A pump spindle's lower bearing needs a stiff seat that can be withdrawn from below. Zero height is the seat's lowest face, where a round cap of 56 mm diameter closes it.

The base has a ceiling at 4 mm and a 40 mm bore upward from there to 59 mm. Three M3 screws at 24 mm radius (30°, 150°, 270°) come through the cap into the base. The cap's plug is 28.14 mm wide, 7 mm long, with its own O-ring.

The bearing is 28 × 8 mm, from 24 to 32 mm; its outer ring must slide. A 2 mm thrust ring lies on it, then a spring 24 mm wide and 16 mm long, which pushes down with 48 N. A rotating tube of 16 mm passes upward. Inrushing air may lift the rotor: stop it within 0.5 mm.

Vacuum inside, air below. A 3 mm temperature probe at 17 mm radius, on the 90° line, must read the outer ring from the air side. 1,000 a year.

The fit of the outer ring rules the choice of metal. Over a 50 K rise, a 28 mm seat in 304 stainless opens about 0.010 mm beyond the bearing steel; aluminium would open 0.018 mm. The part is turned, and body and bearing seat are ground.

The seat is 28.008 mm, so the ring slides with 0.008 mm to spare. The mouth below is 28.2 mm, for easy entry and for the cap's plug. A shoulder at 34.4 mm stops the thrust ring after 0.4 mm of lift. Above it, a 25 mm bore houses the spring, and a 3 mm roof takes its 48 N. The roof's 16.8 mm hole clears the tube by 0.4 mm.

Outside, a 39.98 mm body fits the base's bore up to 41 mm, which also leads heat away. A groove near its top holds a 2 mm cord, squeezed 22%. The flange is 4 mm thick, with three screw holes.

The probe's blind pocket ends 0.5 mm above the bearing's middle, 1.4 mm of metal from its seat, and never opens into the vacuum.

The part in CadQuery (millimetres):

```python
"""Bearing carrier. The lower outer ring slides in it, greased, and sheds its heat past the thermistor, which lies in heat paste on the air side.
The shoulder over the thrust ring stops the rotor when an inrush of air lifts it."""

from math import cos, radians, sin
import cadquery as cq

BAY_Z = 50
BEARING_OD = 28
BEARING_W = 8
LOWER_Z = 70
RACE_R = BEARING_OD / 2 + 0.004
LIP_R = 12.5
SEAL_GAP = 0.4
QUILL_R = 8
CARRIER_R = 20
CARRIER_T = 4
MOUTH_R = 14.1
CAP_R = 28
THRUST_T = 2
LIFT = 0.4
SPRING_H = 16
CARRIER_Z, SPRING_Z = BAY_Z - CARRIER_T, LOWER_Z + BEARING_W + THRUST_T
PROBE_AT, PROBE_D, PROBE_Z = (0, 17), 3, LOWER_Z + BEARING_W / 2
GLAND = {1.5: (2.1, 1.3), 2: (2.7, 1.55), 2.5: (3.4, 1.9)}  # O-ring cord: width and depth of its room
CARRIER_SEAL_Z = 84


def polar(r, angle):
    return r * cos(radians(angle)), r * sin(radians(angle))


def circle_of(r, count, start=0):
    return [polar(r, start + 360 * i / count) for i in range(count)]


CAP_SCREWS = circle_of(24, 3, 30)


def over(foot, *corners):
    """Corners (radius, height over the floor), counted from a piece's own foot."""
    return [(r, z - foot) for r, z in corners]


def turned(outside, inside):
    """A turned piece, between two contours that both rise."""
    return cq.Workplane("XZ").polyline(outside + inside[::-1]).close().revolve(360, (0, 0, 0), (0, 1, 0))


def band(r0, r1, z0, z1):
    return turned([(max(r0, r1), z0), (max(r0, r1), z1)], [(min(r0, r1), z0), (min(r0, r1), z1)])


def gland(mouth, floor, z, cord):
    """A turned O-ring groove about the height z."""
    return mouth, floor, z - GLAND[cord][0] / 2, z + GLAND[cord][0] / 2


CARRIER_OUT = over(CARRIER_Z, (CAP_R, CARRIER_Z), (CAP_R, BAY_Z), (CARRIER_R - 0.01, BAY_Z), (CARRIER_R - 0.01, CARRIER_SEAL_Z + 3),
                   (15.5, CARRIER_SEAL_Z + 8), (15.5, SPRING_Z + SPRING_H + 3))
CARRIER_IN = over(CARRIER_Z, (MOUTH_R + 0.5, CARRIER_Z), (MOUTH_R, CARRIER_Z + 1.5), (MOUTH_R, LOWER_Z - 3), (RACE_R, LOWER_Z - 2),
                  (RACE_R, SPRING_Z + LIFT), (LIP_R, SPRING_Z + LIFT), (LIP_R, SPRING_Z + SPRING_H),
                  (QUILL_R + SEAL_GAP, SPRING_Z + SPRING_H), (QUILL_R + SEAL_GAP, SPRING_Z + SPRING_H + 3))
CARRIER_GROOVE = gland(CARRIER_R, CARRIER_R - GLAND[2][1], CARRIER_SEAL_Z - CARRIER_Z, 2)
PROBE_POCKET = (PROBE_D + 0.2, PROBE_Z + 0.5 - CARRIER_Z)

screw_holes = cq.Workplane("XY").pushPoints(CAP_SCREWS).circle(1.7).extrude(CARRIER_T)
probe_pocket = cq.Workplane("XY").center(*PROBE_AT).circle(PROBE_POCKET[0] / 2).extrude(PROBE_POCKET[1])

carrier = (
    turned(CARRIER_OUT, CARRIER_IN)
    .cut(band(*CARRIER_GROOVE))
    .cut(screw_holes)
    .cut(probe_pocket)
)

result = carrier
```
